Three motors side by side drive three gears on one common axis in a robot's elbow. This pinion belongs to the motor that drives the farthest gear.

Distances are from the motor's flange face.
- Motor shaft: 24 mm in diameter, from a collar at 7 to its end at 45. Its key is 8 wide and 3 proud; the end has an M10 thread.
- Driven gear: module 2, 56 teeth, 20° pressure angle, at 84 mm centres, from 73 to 89.
- The two nearer gears, with the same teeth and 116 mm across on that same axis, lie between 33 and 69 and must not be touched in running. They are in place, and free to turn, when the pinion goes in.
- The pinion enters the casing on its motor, through a 66 mm hole.
- Torque 20.4 N m peak, both ways, at 3,000 rpm.
- Grease bath; 3,000 pinions a year.

The driven gear starts 28 mm beyond the end of the motor shaft, so the teeth sit on a long hub. The hub is 40 mm in diameter and passes the two nearer gears with 84 − 58 − 20 = 6 mm to spare.

The 84 mm centres call for 28 teeth of module 2. They are 60 mm across the tips and pass the casing hole. Behind it they overlap the two nearer gears by 58 + 30 − 84 = 4 mm, so on the way in they slide through the tooth gaps of each, which is turned by hand until they enter. The toothed part is 18 mm wide and overlaps its partner by 1 mm at each side. At peak the tooth force is 20.4 / 0.028 = 730 N. On its 36 mm overhang that bends the hub by only about 5 MPa.

The 24 mm bore and its keyway run right through, so the keyway can be broached. A long bolt and a washer at the far end then draw the pinion against the motor's collar. At the keyway's corners 4.2 mm of wall remains. The material is 16MnCr5, hobbed and case-hardened for the reversing teeth, with the bore ground afterwards.

The part in FreeCAD (millimetres):

```python
"""J4 pinion."""

import math
import FreeCAD as App
import Part
from FreeCAD import Vector


def polar(r, angle, z=0):
    return Vector(r * math.cos(math.radians(angle)), r * math.sin(math.radians(angle)), z)


LEAD_IN = 0.5
DEDENDUM = 1.25
PRESSURE_ANGLE, BACKLASH = 20, 0.02  # degrees; of the module, off each tooth of a pair
KEY_SHAFT, KEY_WIDTH, KEY_PROUD = 24, 8, 3
COLLAR_HEIGHT = 7
PINION_TEETH = 28
WRIST_MODULE = 2
WRIST_MOTOR_FACE = 135
CENTRE_FACES = (208, 224)
COLLAR_D, HEAD_D = 40, 60


def half_tooth(module, count, r, thinner):
    """Half the angle, in degrees, of an involute tooth at radius r."""
    angle, pitch = math.radians(PRESSURE_ANGLE), module * count / 2
    roll = math.acos(min(pitch * math.cos(angle) / r, 1))
    return math.degrees((math.pi / 2 - thinner) * module / (2 * pitch) + math.tan(angle) - angle - math.tan(roll) + roll)


def gear_outline(module, count, thinner, z, addendum=1.05):
    """Involute teeth, one of them on +x."""
    pitch = module * count / 2
    root, tip = pitch - DEDENDUM * module, pitch + addendum * module
    foot = max(root, pitch * math.cos(math.radians(PRESSURE_ANGLE)))

    def flank(r, side, a):
        return polar(r, a + side * half_tooth(module, count, r, thinner), z)

    edges = []
    for k in range(count):
        a = 360 * k / count
        if foot > root:
            edges.append(Part.makeLine(flank(root, -1, a), flank(foot, -1, a)))
        edges.append(Part.Arc(flank(foot, -1, a), flank(pitch, -1, a), flank(tip, -1, a)).toShape())
        edges.append(Part.makeLine(flank(tip, -1, a), flank(tip, 1, a)))
        edges.append(Part.Arc(flank(tip, 1, a), flank(pitch, 1, a), flank(foot, 1, a)).toShape())
        if foot > root:
            edges.append(Part.makeLine(flank(foot, 1, a), flank(root, 1, a)))
        edges.append(Part.makeLine(flank(root, 1, a), flank(root, -1, a + 360 / count)))
    return Part.Face(Part.Wire(edges))


low = COLLAR_HEIGHT
start = CENTRE_FACES[0] - 1 - WRIST_MOTOR_FACE
end = CENTRE_FACES[1] + 1 - WRIST_MOTOR_FACE
bore, collar, head = KEY_SHAFT / 2, COLLAR_D / 2, HEAD_D / 2

# The turned blank, with its square outer corners broken
profile = [
    (collar - LEAD_IN, low), (collar, low + LEAD_IN),
    (collar, start),
    (head - LEAD_IN, start), (head, start + LEAD_IN),
    (head, end - LEAD_IN), (head - LEAD_IN, end),
    (bore + LEAD_IN, end), (bore, end - LEAD_IN),
    (bore, low + LEAD_IN), (bore + LEAD_IN, low),
]
points = [Vector(r, 0, z) for r, z in profile]
section = Part.Face(Part.makePolygon(points + [points[0]]))
# Start the revolution between two teeth, so that its seam falls in a gap
section = section.rotated(Vector(0, 0, 0), Vector(0, 0, 1), 180 / PINION_TEETH)
blank = section.revolve(Vector(0, 0, 0), Vector(0, 0, 1), 360)

# Tooth gaps
teeth = gear_outline(WRIST_MODULE, PINION_TEETH, BACKLASH, start).extrude(Vector(0, 0, end - start))
gaps = Part.makeCylinder(WRIST_MODULE * (PINION_TEETH / 2 + 2), end - start, Vector(0, 0, start)).cut(teeth)

# Keyway
keyway_top = KEY_SHAFT / 2 + KEY_PROUD + 0.3
keyway = Part.makeBox(keyway_top, KEY_WIDTH, end - low, Vector(0, -KEY_WIDTH / 2, low))

result = blank.cut(gaps).cut(keyway)
Part.show(result)
```
